The head of a bag sealer needs a removable cover for its top and rear. Heights are from the underside of the head's floor, depths from its front face.

- The head is 820 mm long. The finished outer profile is given: a ledge 236 mm high to depth 25, a 15° rise to 270 mm, then flat to the rear at depth 165.
- It is screwed to M4 threads at ±90 and ±270 mm from the middle: in the ledge at depth 14, and in a rear lip at height 14.
- A control plate, 456 x 114 mm, lies on the slope, its middle 60 mm to the right and its front edge at depth 35. It has M4 screws at its middle and ±221 mm, 6 mm from the front and rear edges. Its instruments reach 200 mm to each side, and from 13 to 95 mm behind its front edge.
- A service cover, 740 x 200 mm, sits on the rear at mid-height 143, with M4 screws at 0 and ±350 mm, 92 mm above and below.
- The raised guard stops on the ledge's front edge.

Wiped daily. 800 a year.

One sheet of 1.5 mm DC01, laser-cut flat with all its openings, then bent three times and powder-coated, covers top and rear without a seam. At 800 a year that needs no press tool.

The lower edge stops 3 mm above the floor's underside, so it doesn't catch when the hood is set down.

The opening under the control plate is 428 x 90 mm. It clears the instruments and leaves the plate a 12 to 14 mm border to lie on. The rear opening is 708 x 168 mm, which gives the service cover a 16 mm overlap all round and leaves the hood 56 mm of wall below and 43 mm above.

Screws that hold the hood itself pass through 4.5 mm holes. The twelve that hold plate and cover need threads, and 1.5 mm of sheet gives only two turns of M4. Those holes are 5.4 mm, for pressed-in nuts. The two at the control plate's middle would be only 6 mm from the edge of a plain opening, and an M4 nut wants 7 mm, or the edge bulges and the nut grips less. So the opening's front and rear edges each have a tab there, 20 mm wide and 1 mm deep. The front tab ends 13 mm behind the plate's front edge. Only the temperature controller reaches that far forward, and it begins 64 mm to the right of the plate's middle, well clear of the tab.

The part in CadQuery (millimetres):

```python
"""Hood. z = 0 lies 163 mm above the underside of the head's floor; y = 0 is the head's front face, and +y the rear."""

import math
import cadquery as cq

SIDES = (-1, 1)  # below, above
SHEET = 1.5
CLEAR = {3: 3.4, 4: 4.5, 5: 5.5, 6: 6.6, 8: 9, 10: 11, 12: 13}  # clearance holes
CLINCH = {3: (4.2, 6.3, 1.5), 4: (5.4, 7.9, 2), 5: (6.4, 8.7, 2), 6: (8.7, 11, 4)}  # hole, body, height
TABLE_Z = 613
RAIL_H = 51
RAIL_FOOT_T = 3
RAIL_Z = TABLE_Z + RAIL_FOOT_T
RAIL_TOP = RAIL_Z + RAIL_H
SEAL_Z = 830
HEAD_X, HEAD_D, LEDGE_Z, LEDGE_D, RIDGE_Z, SLOPE = 410, 165, 73, 25, 107, 15
HEAD_FLOOR = RAIL_TOP - SEAL_Z
RIDGE_Y = LEDGE_D + (RIDGE_Z - LEDGE_Z) / math.tan(math.radians(SLOPE))
HOOD_SCREW_X, HOOD_SCREW_Y, LIP_SCREW_Z = (-270, -90, 90, 270), 14, -149
SERVICE_L, SERVICE_H, SERVICE_Z = 740, 200, -20
SERVICE_SCREWS = [(x, s * (SERVICE_H / 2 - 8)) for x in (-350, 0, 350) for s in SIDES]
PANEL_X, PANEL_Y, PANEL_L, PANEL_W = 60, 35, 456, 114
PANEL_SCREWS = [(x, v) for x in (-221, 0, 221) for v in (6, PANEL_W - 6)]
PANEL_TAB_L, PANEL_TAB_W = 20, 1  # keep the opening's edges 7 mm from the two middle nuts


def window(length, width, r):
    return cq.Sketch().rect(length, width).vertices().fillet(r)


def drill(plane, spots, d):
    """Holes through the sheet whose face lies on the plane."""
    return cq.Workplane(plane).pushPoints(spots).circle(d / 2).extrude(-SHEET)


slope = cq.Plane(
    origin=(PANEL_X, PANEL_Y, LEDGE_Z + (PANEL_Y - LEDGE_D) * math.tan(math.radians(SLOPE))),
    xDir=(1, 0, 0),
    normal=(0, -math.sin(math.radians(SLOPE)), math.cos(math.radians(SLOPE))),
)
back = cq.Plane.named("XZ", origin=(0, HEAD_D - SHEET, 0))
ledge = cq.Plane.named("XY", origin=(0, 0, LEDGE_Z))

# The section of the bent sheet, outer face first
shift = SHEET * math.tan(math.radians(SLOPE / 2))
outer = [(HEAD_D, HEAD_FLOOR + 3), (HEAD_D, RIDGE_Z), (RIDGE_Y, RIDGE_Z), (LEDGE_D, LEDGE_Z), (0.5, LEDGE_Z)]
inner = [
    (HEAD_D - SHEET, HEAD_FLOOR + 3),
    (HEAD_D - SHEET, RIDGE_Z - SHEET),
    (RIDGE_Y + shift, RIDGE_Z - SHEET),
    (LEDGE_D + shift, LEDGE_Z - SHEET),
    (0.5, LEDGE_Z - SHEET),
]
hood = cq.Workplane("YZ").polyline(outer + inner[::-1]).close().extrude(HEAD_X, both=True)

# Bends, with an inside radius of one sheet thickness
for (y, z), r in (
    (outer[1], 2 * SHEET),
    (inner[1], SHEET),
    (outer[2], 2 * SHEET),
    (inner[2], SHEET),
    (outer[3], SHEET),
    (inner[3], 2 * SHEET),
):
    hood = hood.edges(cq.selectors.NearestToPointSelector((0, y, z))).fillet(r)

# Control panel
panel_opening = (
    window(PANEL_L - 28, PANEL_W - 24, 3)
    .push([(0, s * (PANEL_W / 2 - 12)) for s in SIDES])
    .rect(PANEL_TAB_L, 2 * PANEL_TAB_W, mode="s")  # centred on the edge, so half of it is the tab
)
hood = hood.cut(
    cq.Workplane(slope)
    .center(0, PANEL_W / 2)
    .placeSketch(panel_opening)
    .extrude(-SHEET)
)
hood = hood.cut(drill(slope, PANEL_SCREWS, CLINCH[4][0]))

# Ledge screws
hood = hood.cut(drill(ledge, [(x, HOOD_SCREW_Y) for x in HOOD_SCREW_X], CLEAR[4]))

# Service opening and lip screws in the back
hood = hood.cut(
    cq.Workplane(back)
    .center(0, SERVICE_Z)
    .placeSketch(window(SERVICE_L - 32, SERVICE_H - 32, 8))
    .extrude(-SHEET)
)
hood = hood.cut(drill(back, [(x, SERVICE_Z + z) for x, z in SERVICE_SCREWS], CLINCH[4][0]))
hood = hood.cut(drill(back, [(x, LIP_SCREW_Z) for x in HOOD_SCREW_X], CLEAR[4]))

result = hood
```
